- Part: the ring between a rubber tyre and a spoked wheel disc, on a robot that drives up ships' sides.
- Tyre: 300 mm across and 90 mm wide, cured directly onto this part. It must not creep round or slide sideways, even if the bond weakens.
- Disc: 256 mm across, 10 mm thick, with sixteen M5 threads on a 238 mm circle. Its outer face lies 7 mm inboard of the tyre's middle. Its windows reach out to 222 mm and should stay open.
- Loads: 2 kN on the tyre, 400 N·m peak torque, 1.1 kN sideways when the robot turns.
- Sea water, paint and thinners.
- 48 a year.

I turn the rim from a forged ring of 6061-T6, which wastes far less metal than solid bar. It is 266 mm outside and 258 mm inside, so the disc slips in with 1 mm all round and the tyre gets 17 mm of rubber.

Torque puts 400 / 0.133 = 3 kN on the bond. Spread over 0.075 m² that is only 0.04 MPa. As a second hold, a rib 8 mm wide and 3 mm high runs round the middle and stops the tyre sliding sideways. Thirty-two notches in the rib fill with rubber and stop it creeping round.

Inside, an 8 mm web lies on the disc's outer face. It ends at 222 mm, where the disc's windows begin. Sixteen 5.5 mm holes take the screws, each with about 210 N at peak torque.

The part in CadQuery (millimetres):

```python
"""Rim."""

import cadquery as cq

CLEAR = {3: 3.4, 4: 4.5, 5: 5.5, 6: 6.6, 8: 9, 10: 11, 12: 13.5, 16: 17.5}  # ISO 273 medium
EDGE = 0.5  # lead-in on turned edges
WHEEL_W = 90
TRACK = 570
RIM_D = 266
RIM_BORE = 258
RIM_RING = 222
RIM_RING_T = 8
RIM_PCD, RIM_SCREWS = 238, 16
RIM_RIB, RIM_RIB_W, RIM_NOTCH, RIM_NOTCHES = 272, 8, 12, 32  # a notched rib keys the tyre
DISC_AT = 268
DISC_T = 10


def drills(pcd, count, z, d, depth):
    """Drills on a bolt circle, reaching up from z."""
    return (
        cq.Workplane("XY", origin=(0, 0, z))
        .polarArray(pcd / 2, 0, 360, count)
        .circle(d / 2)
        .extrude(depth)
    )


RIM_RING_AT = DISC_AT + DISC_T - TRACK / 2

half, rib, low, high = WHEEL_W / 2, RIM_RIB_W / 2, RIM_RING_AT, RIM_RING_AT + RIM_RING_T

# (diameter, z) points of half the section
section = [
    (RIM_BORE, EDGE - half), (RIM_BORE + 2 * EDGE, -half), (RIM_D, -half), (RIM_D, -rib),
    (RIM_RIB, -rib), (RIM_RIB, rib), (RIM_D, rib), (RIM_D, half),
    (RIM_BORE + 2 * EDGE, half), (RIM_BORE, half - EDGE), (RIM_BORE, high),
    (RIM_RING + 2 * EDGE, high), (RIM_RING, high - EDGE),
    (RIM_RING, low + EDGE), (RIM_RING + 2 * EDGE, low), (RIM_BORE, low),
]

result = (
    cq.Workplane("XZ")
    .polyline([(d / 2, z) for d, z in section])
    .close()
    .revolve(360, (0, 0), (0, 1))
    .cut(drills(RIM_PCD, RIM_SCREWS, low, CLEAR[5], RIM_RING_T))
    .cut(drills(RIM_D + RIM_NOTCH + 0.6, RIM_NOTCHES, -rib, RIM_NOTCH, RIM_RIB_W))
)
```
